Folded flat, the work top of a desk riser rests on four short supports, one near each corner. This part is the rigid upper portion of a support; a soft tip makes up the rest.

- From the board's underside to the desk: 43 mm, of which the tip takes the last 13 mm.
- The tip has a shoulder 25 mm across and plugs in with a spigot, 20 mm across and 8 mm long, with small gripping ribs.
- The board is 18 mm MDF, fitted from below; its upper face must stay whole.
- A cross tube comes within 23 mm of the support's axis.
- Load on one support: 165 N down, with 80 N sideways at the desk when the riser is pushed along.
- Number a year: 80,000. It's in view, so it should look tidy.

The load is small for a solid part, so I make a hollow cup, 30 mm high, moulded in ABS. One ST4.2 x 16 tapping screw through its floor holds it. With a 3 mm floor the screw goes 13 mm into the board and stays 5 mm from the upper face.

The sideways push sets the width at the board. About the edge of a 26 mm base, 80 N × 43 mm less 165 N × 13 mm leaves 1.3 N m, so the screw pulls with about 100 N. A narrower base would raise that.

The outside tapers by 1° a side to 25 mm, where it meets the tip's shoulder. The bore is 20 mm at the mouth for the spigot, and also lets the screw's head and driver in. The wall is 2.5 mm at the mouth and a little over 3 mm at the floor, and carries 165 N at about 1 MPa.

The outside is widest at the board and the bore at its mouth, so both release along the axis from a simple two-part mould. A small radius rounds the inside corner.

The model, in CadQuery:

```python
"""Post, drawn upside down: the face against the board lies on z = 0, and the mouth for the tip is up."""

from math import radians, sin
import cadquery as cq

TOP_T = 18
LOWEST = 61
SCREW_HOLE = 4.5
POST_D = 26
POST_DRAFT = 1
TIP_H = 13
POST_WALL = 2.5
POST_FLOOR = 3
DRAFT = 0.6
FILLET = 0.7
POST_H = LOWEST - TOP_T - TIP_H
TIP_D = POST_D - 2 * POST_H * sin(radians(POST_DRAFT))

pocket = (
    cq.Workplane(cq.Plane(origin=(0, 0, POST_H), xDir=(1, 0, 0), normal=(0, 0, -1)))
    .circle(TIP_D / 2 - POST_WALL)
    .extrude(POST_H - POST_FLOOR, taper=DRAFT)
)

post = (
    cq.Workplane("XY")
    .circle(POST_D / 2)
    .extrude(POST_H, taper=POST_DRAFT)
    .cut(pocket)
    .edges(cq.selectors.NearestToPointSelector((0, 0, POST_FLOOR)))
    .fillet(2 * FILLET)
    .faces("<Z")
    .workplane(origin=(0, 0, 0))
    .hole(SCREW_HOLE)
)

result = post
```
